- Closes the rear of a quadcopter and carries its antennas clear of the metal frame.
- Datum: lower deck's top face, midway between two 5 mm posts at x = ±13; y aft, z up.
- Decks end at y = 3.7; the upper one's underside is at z = 23.
- Two SMA sockets (1/4-36 thread, 8 mm hexagon flange) for 150 mm antennas, which should stand in a V.
- Rotor discs: radius 89, axes at (±120, 27), z = 17 to 25.
- Radio receiver 12.5 x 21 x 3.2 mm, and its 154 mm dipole with a 4.5 mm round hub of soft TPE.
- Satellite receiver's stand: two legs 7 mm apart, feet at z = 27, M2 cross screw at (y 12.7, z 32.6).
- Two 4 mm battery leads pass at (±7.2, -12.3, 19.1); a pull on them must stop here.
- A video unit ends at y = -15.5.
- 500 a year.

So many seats at odd angles would need a mould with several slides. At 500 a year, sintered PA12 is the better way, and it doesn't screen radio.

The block drops over both posts and grips them by crush ribs, 4.92 mm on 5 mm. Steps above and below hook it behind the decks.

The antenna faces rise 48 degrees and splay 50 degrees from aft, which sets the antennas 62 degrees apart. They pass well above the rotor discs. The wall there is 2.2 mm, with hexagon pockets 8.5 mm across that keep the sockets from turning.

The receiver lies in a bay in the underside, 13.1 mm wide. Two 5 mm lugs hold the dipole aft of it; their mouths narrow to 3.6 mm, so the 4.5 mm hub snaps in.

A central lug, 7 mm wide, takes the stand's cross screw. Forward, two horns lie beside the battery leads. Each is waisted for a cable tie, which passes a pull on the lead to the block and the posts.

CAD program (CadQuery, mm):

```python
"""Tail block. Stands at its place in the craft: the brief's datum is at (0, 92.8, 19) here."""

import math
import cadquery as cq

ARM_T = 6
LOWER_T = 3
ARM_Z = 10  # underside of the arms
DECK_GAP = 23
LOWER_Z = ARM_Z + ARM_T
DECK_Z = LOWER_Z + LOWER_T
TOP_Z = DECK_Z + DECK_GAP
M2_CLEAR = 2.2
TAIL_POST = (13, 92.8)
STANDOFF_D = 5
SLEEVE_BORE = 5.3
SLEEVE_FLUTE = 2.4
CRUSH = 0.08
GILL_DEEP = 0.5
TAIL_PLAN = ((15, 87.3), (17.2, 89), (17.2, 96), (16, 98), (16, 112), (13.5, 116.5), (7, 117), (5.2, 115.5), (3.5, 117))
TAIL_ROOM = ((9.2, 86), (9.2, 96.5), (11, 97.5), (14.4, 97.5), (14.4, 112), (12.5, 114.8))
TAIL_STEP_Y, TAIL_TOP, TAIL_BOTTOM, TAIL_FLOOR, TAIL_ROOF = 96.8, 46, 17.4, 24, 3.5
SMA_AT, SMA_RISE, SMA_SPLAY, SMA_WALL = (11.8, 112.5, 38.6), 48, 50, 2.2
SMA_HOLE = 6.6
SMA_AF = 8
SMA_THREAD = 10
LUG_X, LUG_T = 13, 5
LUG_SIDE = ((97, 17.5), (106.5, 14.3), (108.5, 10), (117.5, 3.8), (124, 4), (127.5, 7), (127.5, 10), (123, 13.5), (111, 20), (97, 20))
DIPOLE_Y = 122
DIPOLE_Z = 8.5
DIPOLE_HUB_D = 4.5
RECEIVER_W = 12.5
RECEIVER_Z = 19.3
POST_Y = 105.5
POST_SCREW_Z = 51.6
POST_GAP = 7
POST_T = 3.5
POST_W = 9
BATTERY_LEAD_D = 4
TIE_Y, TIE_W, TIE_T, TIE_Z = 80.5, 2.5, 1, 38.1  # each battery lead is tied to a horn of the tail
HORN_X, HORN_W, HORN_H, HORN_HEAD = TAIL_ROOM[0][0], 3.5, BATTERY_LEAD_D, 1.4


def both_sides(half):
    """An outline from its +x half."""
    return [*half, *((-x, y) for x, y in reversed(half))]


def pair(x, y):
    return [(x, y), (-x, y)]


def sleeve_bore():
    """The room for a standoff: six flutes leave six crush ribs, which start behind a lead-in."""
    bore = cq.Workplane("XY").circle((STANDOFF_D - CRUSH) / 2).extrude(DECK_GAP)
    flute = cq.Workplane("XY").center((SLEEVE_BORE - SLEEVE_FLUTE) / 2, 0).circle(SLEEVE_FLUTE / 2).extrude(DECK_GAP)
    for angle in range(30, 390, 60):
        bore = bore.union(flute.rotate((0, 0, 0), (0, 0, 1), angle))
    return bore.union(cq.Workplane(obj=cq.Solid.makeCone(SLEEVE_BORE / 2 + 0.05, STANDOFF_D / 2 - CRUSH, 1)))


def antenna_seat(side):
    """The face of the tail that an SMA socket stands on; its z is the antenna's way."""
    rise, splay = math.radians(SMA_RISE), math.radians(SMA_SPLAY)
    way = (side * math.cos(rise) * math.sin(splay), math.cos(rise) * math.cos(splay), math.sin(rise))
    return cq.Plane(origin=(side * SMA_AT[0], *SMA_AT[1:]), xDir=(math.cos(splay), -side * math.sin(splay), 0), normal=way)


middle = cq.Plane(origin=(0, 113, 39.5), xDir=(1, 0, 0), normal=(0, 1, 1))

room = (
    cq.Workplane("XY", origin=(0, 0, TAIL_FLOOR))
    .polyline(both_sides(TAIL_ROOM))
    .close()
    .extrude(TAIL_TOP - TAIL_ROOF - TAIL_FLOOR)
)
for side in (1, -1):
    room = room.cut(cq.Workplane(antenna_seat(side)).workplane(offset=-SMA_WALL).rect(200, 200).extrude(100))
room = room.cut(cq.Workplane(middle).workplane(offset=-2).rect(12, 30).extrude(10))

tail = (
    cq.Workplane("XY", origin=(0, 0, TAIL_BOTTOM))
    .polyline(both_sides(TAIL_PLAN))
    .close()
    .extrude(TAIL_TOP - TAIL_BOTTOM)
)
for z in (DECK_Z - 5, TOP_Z + 5):
    tail = tail.cut(cq.Workplane("XY", origin=(0, TAIL_STEP_Y - 10, z)).box(40, 20, 10))  # steps for the two decks
for side in (1, -1):
    tail = tail.cut(cq.Workplane(antenna_seat(side)).rect(200, 200).extrude(100))
tail = tail.cut(cq.Workplane(middle).rect(10, 30).extrude(10))

for x, y in pair((POST_GAP + POST_T) / 2, POST_Y):  # seats for the GPS post's legs
    tail = tail.union(cq.Workplane("XY", origin=(x, y, TAIL_TOP - 5)).rect(POST_T, POST_W).extrude(5))

# lugs for the dipole, open aft
dipole = cq.Workplane("YZ").center(DIPOLE_Y, DIPOLE_Z)
lug = (
    cq.Workplane("YZ")
    .polyline(LUG_SIDE)
    .close()
    .extrude(LUG_T / 2, both=True)
    .cut(dipole.circle(DIPOLE_HUB_D / 2).extrude(LUG_T, both=True))
    .cut(
        dipole.polyline([(0, -1.8), (2.5, -1.8), (6, -2.4), (6, 2.4), (2.5, 1.8), (0, 1.8)])
        .close()
        .extrude(LUG_T, both=True)
    )
)
for x, y in pair(LUG_X, 0):
    tail = tail.union(lug.translate((x, y, 0)))

# lug for the GPS post
post_lug = (
    cq.Workplane("YZ")
    .moveTo(POST_Y - 3, TAIL_TOP - 5)
    .lineTo(POST_Y + 3, TAIL_TOP - 5)
    .lineTo(POST_Y + 3, POST_SCREW_Z)
    .threePointArc((POST_Y, POST_SCREW_Z + 3), (POST_Y - 3, POST_SCREW_Z))
    .close()
    .moveTo(POST_Y, POST_SCREW_Z)
    .circle(M2_CLEAR / 2)
    .extrude(POST_GAP / 2, both=True)
)
tail = tail.union(post_lug).cut(room)

key_d = (SMA_AF + 0.5) / math.cos(math.radians(30))  # over corners
for side in (1, -1):  # keys the socket's flange
    tail = tail.cut(
        cq.Workplane(antenna_seat(side))
        .workplane(offset=-SMA_WALL)
        .polygon(6, key_d)
        .extrude(-SMA_THREAD)
    )
for seat in (antenna_seat(1), antenna_seat(-1), middle):  # the middle hole takes a single antenna
    tail = tail.cut(cq.Workplane(seat).circle(SMA_HOLE / 2).extrude(SMA_WALL + 0.5, both=True))
tail = tail.cut(cq.Workplane(middle).polygon(6, key_d).extrude(-0.6))

# two horns, waisted for the ties, take a pull on the battery leads
horn_start = TIE_Y - TIE_W / 2 - HORN_HEAD
horn = (
    cq.Workplane("XY", origin=(HORN_X, horn_start, TIE_Z))
    .box(HORN_W, TAIL_PLAN[1][1] - horn_start, HORN_H + 2 * TIE_T, centered=(False, False, True))
)
for z in (TIE_Z - (HORN_H + TIE_T) / 2, TIE_Z + (HORN_H + TIE_T) / 2):
    horn = horn.cut(cq.Workplane("XY", origin=(HORN_X + HORN_W / 2, TIE_Y, z)).box(HORN_W + 2, TIE_W + 0.3, TIE_T))
tail = tail.union(horn).union(horn.mirror("YZ"))

for x, y in pair(*TAIL_POST):
    tail = tail.cut(sleeve_bore().translate((x, y, DECK_Z)))
for x, y in pair(TAIL_PLAN[1][0], TAIL_POST[1]):  # sunk fields between the ribs of the sides
    tail = tail.cut(cq.Workplane("XY", origin=(x, y, DECK_Z + DECK_GAP / 2)).box(2 * GILL_DEEP, 4, 17))

# the receiver's bay, with a band under it
bay = (
    cq.Workplane("YZ")
    .polyline([(86, 16), (98, 16), (98, RECEIVER_Z), (105, RECEIVER_Z), (105, 16), (118, 16), (118, TAIL_FLOOR - 1.1), (86, TAIL_FLOOR - 1.1)])
    .close()
    .extrude(RECEIVER_W / 2 + 0.3, both=True)
)
tail = tail.cut(bay)
tail = tail.cut(cq.Workplane("XY", origin=(0, TAIL_STEP_Y + 1.5, TAIL_TOP)).box(6, 6, 8))  # way up for the GPS wires

result = tail
```
